- Returns three push buttons in a toy and closes their contacts on a circuit board.
- Datum: the board's upper face under the middle button; X along the row, Z up, mm.
- Board: bare contact combs at X -14, 0 and 14. Each is closed by a conductive carbon pill, Ø3 x 0.5.
- Buttons: their feet, 5.4 x 7.8, rest at Z 2.7 and travel 0.8. About 1.5 N should press one.
- Housing: Ø3.7 screw posts reach the board at X ±7. Small ribs end at Z 0.55, at X ±3.6 and ±10.5, Y ±3.4.
- Room: X ±18.5, Y -4.8 to 4.7; lamp leads lie in front, and a rib of the housing behind.
- The maker can't mould rubber thinner than 0.5.
- 100,000 a year.

Three springs and three switches would be six pieces to place by hand. One silicone sheet with three domes does both jobs. The pills are laid in the mould and come out as part of it.

Each dome is 6.8 mm across at its foot and rises to the button at 2.7 mm. Its pill hangs 0.8 mm over the board, so the contact itself ends the stroke. The sloping web is 0.5 mm thick, the least that can be moulded, because a thicker one presses harder. The 1.5 N is an estimate, to be tested on first samples.

The air under a dome needs a way out. The stroke takes about 14 of the 26 mm³ there: sealed in, the air would add about 2 N to the press, and a dome from which it has leaked would come back slowly. So each dome has a groove in the sheet's underside, 1 mm wide and 0.3 mm deep, out to the front edge. Over the groove a strip of the sheet 2 mm wide is 0.8 mm thick, which leaves the 0.5 mm that can be moulded.

The sheet between the domes is 0.6 mm thick. The housing's ribs end at 0.55 mm, so they pinch it by 0.05 mm and hold it flat. Two 3.9 mm holes fit round the screw posts and keep the pills over their combs.

CAD program (build123d, mm):

```python
"""Key pad. Three domes that return the buttons."""

import math
from build123d import *

DRAFT = 1
KEY_TRAVEL = 0.8
KEY_X = (-14, 0, 14)
KEY_Y = 164.5
KEY_FOOT = 54.7
BOARD_Z = 51
BOARD_THICK = 1
BOARD_SCREW = (7, KEY_Y)
PAD_THICK = 0.6
PAD_HALF = 4.2
DOME_D = 6.8
DOME_WEB = 0.5
PILL_THICK = 0.5
VENT_WIDTH = 1
VENT_DEPTH = 0.3
CUT = Mode.SUBTRACT
PLAN, SIDE = Plane.XY, Plane.YZ


def inset(points, by):
    """The outline moved inward; round corners keep their centres."""
    spots = [Vector(*p[:2]) for p in points]
    hand = math.copysign(1, sum(a.cross(b).Z for a, b in zip(spots, spots[1:] + spots[:1])))
    moved = []
    for k, point in enumerate(points):
        come, go = (spots[k] - spots[k - 1]).normalized(), (spots[(k + 1) % len(spots)] - spots[k]).normalized()
        spot = spots[k] + Vector(0, 0, hand).cross(come + go) * (by / (1 + come.dot(go)))
        bulge = math.copysign(1, hand * come.cross(go).Z)
        moved.append((spot.X, spot.Y, *[max(r - by * bulge, 0.3) for r in point[2:]]))
    return moved


def outline(points, plane=PLAN, level=0):
    """The closed wire through the corners."""
    spots = [plane.from_local_coords((*p[:2], level)) for p in points]
    corners = []
    for k, point in enumerate(points):
        here = spots[k]
        if len(point) == 2:
            corners.append((here, None, here))
            continue
        back, on = spots[k - 1] - here, spots[(k + 1) % len(spots)] - here
        half = math.radians(back.get_angle(on)) / 2
        reach = min(point[2] / math.tan(half), 0.49 * back.length, 0.49 * on.length)
        middle = here + (back.normalized() + on.normalized()).normalized() * (reach * (1 - math.sin(half)) / math.cos(half))
        corners.append((here + back.normalized() * reach, middle, here + on.normalized() * reach))
    edges = []
    for (start, middle, end), following in zip(corners, corners[1:] + corners[:1]):
        if middle is not None:
            edges.append(Edge.make_three_point_arc(start, middle, end))
        edges.append(Edge.make_line(end, following[0]))
    return Wire(edges)


def block(points, start, end, wall=0, draft=DRAFT, plane=PLAN):
    """An extrusion that has the outline, less wall, at start and narrows toward end by the draft."""
    first = outline(inset(points, wall), plane, start)
    if not draft:
        return Solid.extrude(Face(first), plane.z_dir * (end - start))
    return Solid.make_loft([first, outline(inset(points, wall + abs(end - start) * math.tan(math.radians(draft))), plane, end)], ruled=True)


def upright(points, start=-10, end=70, wall=0):
    """A plan extruded along Z without draft."""
    return block(points, start, end, wall, 0)


def rect(u0, u1, v0, v1, *radius):
    return [(u0, v0, *radius), (u1, v0, *radius), (u1, v1, *radius), (u0, v1, *radius)]


def both(*shapes):
    """The shapes and their mirror images."""
    return [*shapes, *[shape.mirror(SIDE) for shape in shapes]]


def post(at, d, start, end, draft=0, plane=PLAN):
    """A round post or hole, d across at start."""
    base = Plane(plane.from_local_coords((*at, start)), plane.x_dir, plane.z_dir * math.copysign(1, end - start))
    length = abs(end - start)
    if not draft:
        return Solid.make_cylinder(d / 2, length, base)
    return Solid.make_cone(d / 2, d / 2 - length * math.tan(math.radians(draft)), length, base)


def turned(points, axis=Axis.Y, plane=PLAN):
    return Solid.revolve(Face(outline(points, plane)), 360, axis)


top, r, web = KEY_FOOT - BOARD_Z - BOARD_THICK, DOME_D / 2, DOME_WEB * math.sqrt(2)  # the web slopes at 45 degrees
with BuildPart() as part:
    add(upright(rect(-17.7, 17.7, -PAD_HALF, PAD_HALF, 1), 0, PAD_THICK))
    with Locations([(x, 0) for x in KEY_X]):
        add(turned([(0, 0), (r, 0), (r, PAD_THICK), (1.9, top - 0.6), (1.8, top), (0, top)], Axis.Z, Plane.XZ))
        add(upright(rect(-VENT_WIDTH / 2 - DOME_WEB, VENT_WIDTH / 2 + DOME_WEB, -PAD_HALF, 0), 0, VENT_DEPTH + DOME_WEB))  # thickens the sheet over the vent
        add(turned([(0, -1), (r - 0.3, -1), (r - 0.3, PAD_THICK + 0.3 - web), (1.9 - 0.3, top - 0.3 - web), (1.55, KEY_TRAVEL + PILL_THICK), (0, KEY_TRAVEL + PILL_THICK)], Axis.Z, Plane.XZ), mode=CUT)
        add(upright(rect(-VENT_WIDTH / 2, VENT_WIDTH / 2, -PAD_HALF - 1, 0), -1, VENT_DEPTH), mode=CUT)  # lets the dome's air out to the front edge
    add(both(post((BOARD_SCREW[0], 0), 3.9, -1, 2)), mode=CUT)

result = part.part
```
